A mower's front caster swivels and drops on this upright pin. Taking the underside of the fork's boss, 2 mm below that of its bridge, as datum, this nylon boss grips the pin over the first 10.5 mm, in a 7.87 mm bore; a 1.6 mm washer follows, then a fixed acetal bush from 12.1 to 40.5 mm, 8.2 mm in bore at its middle and 8.5 mm at its ends. When the nose is lifted, the pin must slide down 10 mm and stop there, taking away a 6 × 3 mm magnet that sits on its tip. The blind tower above ends 59.3 mm from the datum and narrows to 14.5 mm. The wheel's axle is 36.5 mm below the datum and trails by 20 mm; it may see 80 N upward and 95 N along the ground. Mud and water splash it. One per mower, 30,000 a year.

Bending at the foot of the bush sets the diameter: 95 N × 48.6 mm plus 80 N × 20 mm is 6.2 N m. On a 7.96 mm pin that gives 6,200 / 49.5 = 125 MPa, well within cold-worked 304, which also withstands mud.

Heading from wire forms the 13 mm head, 2.4 mm thick, with hardly any waste. The head bears on the fork's boss from below, so the fork cannot drop off the pin when the nose is lifted. In the boss the pin has 0.09 mm of interference, which keeps fork and pin turning together.

A groove 7 mm in diameter and 0.85 mm wide starts at 50.5 mm, exactly 10 mm above the bush. Its retaining ring ends the drop and carries only the caster's own weight. The pin is 54.5 mm long: the magnet on its tip then ends 1.8 mm below the tower's roof.

CAD program (build123d, mm):

```python
"""Caster stem."""

from build123d import *

CASTER_DROP = 10
FORK_WALL = 3.5
FORK_TOP = 77
CASTER_PIN, PIN_HEAD = 8, (13, 2.4)
CLIP_GROOVE = 7
CLIP = 0.8
BUSH_TOP = 112
STEM_TOP = BUSH_TOP + CASTER_DROP + 4


def section(*points):
    """A half section through the axis, from (radius, z), or (radius, z, round) at a rounded corner."""
    face = Face(Wire.make_polygon([(p[0], 0, p[1]) for p in points]))
    for r, z, size in (p for p in points if len(p) == 3):
        face = face.fillet_2d(size, [face.vertices().sort_by_distance((r, 0, z))[0]])
    return face


CUT = Mode.SUBTRACT
BRIDGE_Z = FORK_TOP - FORK_WALL
STEM_Z = BRIDGE_Z - 2


def pin_profile(length):
    r, head = CASTER_PIN / 2 - 0.02, PIN_HEAD[0] / 2
    return [(0, -PIN_HEAD[1]), (head - 0.4, -PIN_HEAD[1]), (head, 0.4 - PIN_HEAD[1]), (head, 0), (r, 0), (r, length - 0.6), (r - 0.6, length), (0, length)]


length = STEM_TOP - STEM_Z
groove = BUSH_TOP + CASTER_DROP - STEM_Z

with BuildPart() as pin:
    revolve(section(*pin_profile(length)), Axis.Z)
    revolve(section((CLIP_GROOVE / 2, groove), (CASTER_PIN, groove), (CASTER_PIN, groove + CLIP + 0.05), (CLIP_GROOVE / 2, groove + CLIP + 0.05)), Axis.Z, mode=CUT)

result = pin.part
```
